A rehabilitation glove closes round the wrist with a cloth tab, 36 mm wide with a round end of about 17.5 mm radius, and this piece makes the tab hold on the band's looped outer face at any point over 30 mm of adjustment. It sits on the tab's underside, at the centre of the round end, and the most it carries is the glove's own weight, about 2 N along the tab. A helper opens it many times a day next to bare skin; 30,000 a year.

The band already has a looped face, so a patch of nylon hook tape grips it anywhere along the adjustment and needs no counterpart. It is die-cut from 2 mm tape and stitched round its edge.

The patch is 24 mm across the tab and 18 mm along it. Over about 420 mm² the 2 N is about 5 kPa in shear, so the load doesn't set the size; the tab's outline does. Within the round end the patch leaves about 4 mm of soft cloth outside its corners and 9 mm at the tip. The hooks therefore stay off the skin, and fingers find a free edge to lift.

The corners have a 3 mm radius, because a square corner is where a patch starts to peel, and the stitching can run round it without a stop.

The model, in FreeCAD:

```python
"""Tab hooks."""

import FreeCAD as App
import Part
from FreeCAD import Vector

HOOK_TAPE = 2
TAB_PATCH = (24, 18)
PATCH_R = 3

width, length = TAB_PATCH
piece = Part.makeBox(width, length, HOOK_TAPE, Vector(-width / 2, -length / 2, -HOOK_TAPE))
corners = [e for e in piece.Edges if e.BoundBox.ZLength > HOOK_TAPE / 2]

result = piece.makeFillet(PATCH_R, corners)
Part.show(result)
```
